To tension a belt in a powered ankle, the outboard bearing of its shaft must slide forward and lock. This part carries that bearing. Measure x rearward and y up from the shaft's axis, and z outward from the product's mid-plane.

- Bearing: 8 × 16 × 5 mm, from z 42.7 to 47.7. Its outer ring slides in by hand.
- The plate lies on a housing face at z 46.5. The opening there is 18.6 mm high and 1.6 mm longer than that in x.
- Travel is 0.8 mm either way.
- Four M3 lock screws enter the housing at (−11.3, ±10) and (7.1, ±10).
- An M3 jack screw at y 0, z 44.3 bears on the housing's front edge, at x −18.8, and draws the plate forward.
- A motor housing begins 16.8 mm from the axis, above and slightly behind.

The belts pull the bearing with about 0.55 kN, plus pretension. Twenty a year.

I keep the plate low outside and put the bearing in a boss that dips into the housing's opening. The boss is 18.4 mm across, so it slides in the 18.6 mm opening, and 1.2 mm of wall remains round the ring. Sinking the bearing lets a 4 mm plate do the job.

The seat's floor leaves 0.2 mm of end play, and a shallow relief frees the inner ring. The four lock slots are 3.4 mm wide and give the 1.6 mm of travel.

At the front a lip, 4.5 mm thick, hangs down over the housing's edge. The jack screw threads through it and pushes on the edge, so tension is set by a screw and held while the lock screws are tightened.

The plate is milled from 7075-T6; the jack thread is drilled in a jig. Scallops between the screws take out spare metal.

CAD program (CadQuery, mm):

```python
"""Outer plate."""

import math
import cadquery as cq

LEAD_IN = 0.3
BOSS = 46.5
OUTER_HOLES = [(-11.3, 10), (7.1, 10)]
PLATE_TRAVEL = 1.6
OUTER_TOP = 50.5
LIP_X = (-24.5, -20)
LIP_Z = 41.3
JACK_Z = 44.3
OUTER_BOSS_D, SCALLOP = 18.4, 1.5
RING_PLAY = 0.01  # the outer ring slides, so that the joint comes apart by hand: the bore is about H7
END_PLAY = 0.2
SHAFT_BEARING, SHAFT_BEARING_Z = (8, 16, 5, 10.6), (3, 42.7)


def paired(points):
    return [(x, way * y) for x, y in points for way in (1, -1)]


half, mouth = 13.7, SHAFT_BEARING_Z[1]
floor = mouth + SHAFT_BEARING[2]
thickness = OUTER_TOP - BOSS

# The tab, of radius 3 about (15, 0), runs into the plate's end at x = 12.5 by a hollow of radius 1.7 about (14.2, -4.8)
heading = math.atan2(4.8, 0.8) - math.asin((3 + 1.7) / math.hypot(0.8, 4.8))
neck_x, neck_y = 14.2 - 1.7 * math.sin(heading), 4.8 - 1.7 * math.cos(heading)
tab_x, tab_y = 15 + 3 * math.sin(heading), 3 * math.cos(heading)

plate = (
    cq.Workplane("XY", origin=(0, 0, BOSS))
    .moveTo(LIP_X[0], -half)
    .lineTo(9.5, -half)
    .tangentArcPoint((12.5, 3 - half), relative=False)
    .lineTo(12.5, -4.8)
    .tangentArcPoint((neck_x, -neck_y), relative=False)
    .lineTo(tab_x, -tab_y)
    .threePointArc((18, 0), (tab_x, tab_y))
    .lineTo(neck_x, neck_y)
    .tangentArcPoint((12.5, 4.8), relative=False)
    .lineTo(12.5, half - 3)
    .tangentArcPoint((9.5, half), relative=False)
    .lineTo(LIP_X[0], half)
    .close()
    .extrude(thickness)
)

lip = cq.Workplane("XY", origin=(LIP_X[0], -half, LIP_Z)).box(
    LIP_X[1] - LIP_X[0], 2 * half, BOSS - LIP_Z, centered=False
)
boss = cq.Workplane("XY", origin=(0, 0, mouth)).circle(OUTER_BOSS_D / 2).extrude(BOSS - mouth)
plate = plate.union(lip).union(boss)

# A finished bore with its lead-in
bore = (SHAFT_BEARING[1] + RING_PLAY) / 2
seat = (
    cq.Workplane("XZ")
    .polyline([
        (0, floor + END_PLAY),
        (bore, floor + END_PLAY),
        (bore, mouth + LEAD_IN),
        (bore + LEAD_IN, mouth),
        (0, mouth),
    ])
    .close()
    .revolve(360, (0, 0, 0), (0, 1, 0))
)
relief = cq.Workplane("XY", origin=(0, 0, floor)).circle(13.6 / 2).extrude(0.5)
plate = plate.cut(seat).cut(relief)

top = cq.Workplane("XY", origin=(0, 0, OUTER_TOP))
result = (
    plate.copyWorkplane(top)
    .pushPoints(paired(OUTER_HOLES))
    .slot2D(PLATE_TRAVEL + 3.4, 3.4)
    .cutBlind(-thickness)
    # scallops over the tab and between the screws
    .copyWorkplane(top)
    .pushPoints([(16, 0), *paired([(-2.1, half + 4)])])
    .circle(14 / 2)
    .cutBlind(-SCALLOP)
    .copyWorkplane(top)
    .pushPoints([(15, 0)])
    .circle(1.6 / 2)
    .cutBlind(-thickness)
    .copyWorkplane(cq.Workplane("YZ", origin=(LIP_X[0], 0, JACK_Z)))
    .circle(3 / 2)
    .cutBlind(LIP_X[1] - LIP_X[0])
)
```
